For a toy's 6 V motor we need the pinion that drives a 36-tooth crown gear, at 10,600 rpm in normal running. The ratio is 3.6, module 0.5, 20 degrees.

From the motor's front face: a frame wall ends at 2.4 mm, the crown gear's teeth lie from 6.2 to 7.3 mm, the shaft ends at 9.4 mm, and the crown gear's hub begins at 13 mm. The shaft is 2.0 mm steel with a knurl of 2.07 mm. The crown gear's tooth roots are 3.35 mm from the shaft's axis, and another wall passes 3.6 mm below it, but rises in front of the pinion at 12 mm from the motor's face.

It is pressed on by hand at a bench, must need no gauge for depth, and must neither slip nor split. The motor then slides into the frame pinion first, through a slot 6.3 mm wide in the first wall. Stall torque is 2.6 mN m. 20,000 a year.

Ten teeth follow from the ratio. With so few, a standard tooth would be thin at its root, so I add a profile shift of +0.2. The tips then reach 3.1 mm and clear the crown gear's roots by 0.25 mm. At 6.2 mm across, the pinion also passes the slot, with 0.05 mm to spare on each side.

Splitting is the real risk: between the bore and the tooth roots there is less than 1 mm of plastic. It is moulded in acetal with a 1.97 mm bore. The knurl's ridges, 0.10 mm over the bore, bite into the plastic and keep it from slipping; the round shaft stretches the bore by only 0.03 mm, or 1.5 %. With a modulus of 2800 MPa and the wall counted out to the tooth roots, that is a hoop stress of 35 MPa, about half of acetal's yield strength. If the ridges stretched the bore instead of biting in, it would be over three times that, so press on some of the first mouldings and look for cracks after a few days. The gate sits in the middle of a closed end, so the melt flows evenly round the bore and leaves no knit line to crack.

That closed end also sets the depth. The bore is 5 mm deep, and the pinion is pushed on until it meets the end of the shaft. At 6 mm long it then covers 4.4 to 10.4 mm from the motor, well past both ends of the crown teeth and clear of both walls and the hub. A lead-in at the mouth starts it straight.

CAD program (CadQuery, mm):

```python
"""Motor pinion. z = 0 is the bore's mouth, 4.4 mm from the motor's front face; z runs away from the motor."""

from math import acos, cos, pi, radians, sin, tan
import cadquery as cq

LEAD_IN = 0.3
MODULE = 0.5
PRESSURE = radians(20)
BACKLASH = 0.1
DEDENDUM = 1.3  # modules; the root is one arc of about R0.3
SHIFT = 0.2  # profile shift, in modules
MOTOR_TEETH = 10
MOTOR_PINION_L = 6.0
MOTOR_PINION_BORE = 1.97  # 0.03 under the round shaft, for a hoop stress of 35 MPa; the knurl of 2.07 bites in
MOTOR_PINION_DEPTH = 5.0  # blind: it stops on the shaft's end, and a central gate leaves no knit line


def gear_outline(teeth, shift=0.0):
    """Involute spur outline with round roots and one tooth on +x."""
    pitch_r = MODULE * teeth / 2
    base_r = pitch_r * cos(PRESSURE)
    root_r, tip_r = pitch_r + MODULE * (shift - DEDENDUM), pitch_r + MODULE * (shift + 1)
    foot_r = max(base_r, root_r + 0.22)

    def half(r):
        flank = acos(min(base_r / r, 1))
        return (pi / 2 + 2 * shift * tan(PRESSURE) - BACKLASH / 2 / MODULE) / teeth + tan(PRESSURE) - PRESSURE - tan(flank) + flank

    def point(r, angle):
        return r * cos(angle), r * sin(angle)

    flank = [(r, half(r)) for r in (foot_r, (foot_r + tip_r) / 2, tip_r)]
    step = 2 * pi / teeth
    outline = cq.Workplane("XY").moveTo(*point(foot_r, -half(foot_r)))
    for k in range(teeth):
        rising = [point(r, k * step - a) for r, a in flank]
        falling = [point(r, k * step + a) for r, a in reversed(flank)]
        outline = (
            outline.threePointArc(rising[1], rising[2])
            .lineTo(*falling[0])
            .threePointArc(falling[1], falling[2])
            .threePointArc(point(root_r, (k + 0.5) * step), point(foot_r, (k + 1) * step - half(foot_r)))
        )
    return outline.close()


def bore(d, depth):
    """Cutter for a blind bore on the z axis with a lead-in at its mouth."""
    return (
        cq.Workplane("XZ")
        .polyline([(0, 0), (d / 2 + LEAD_IN, 0), (d / 2, LEAD_IN), (d / 2, depth), (0, depth)])
        .close()
        .revolve(360, (0, 0), (0, 1))
    )


pinion = (
    gear_outline(MOTOR_TEETH, SHIFT)
    .extrude(MOTOR_PINION_L)
    .cut(bore(MOTOR_PINION_BORE, MOTOR_PINION_DEPTH))
)

result = pinion
```
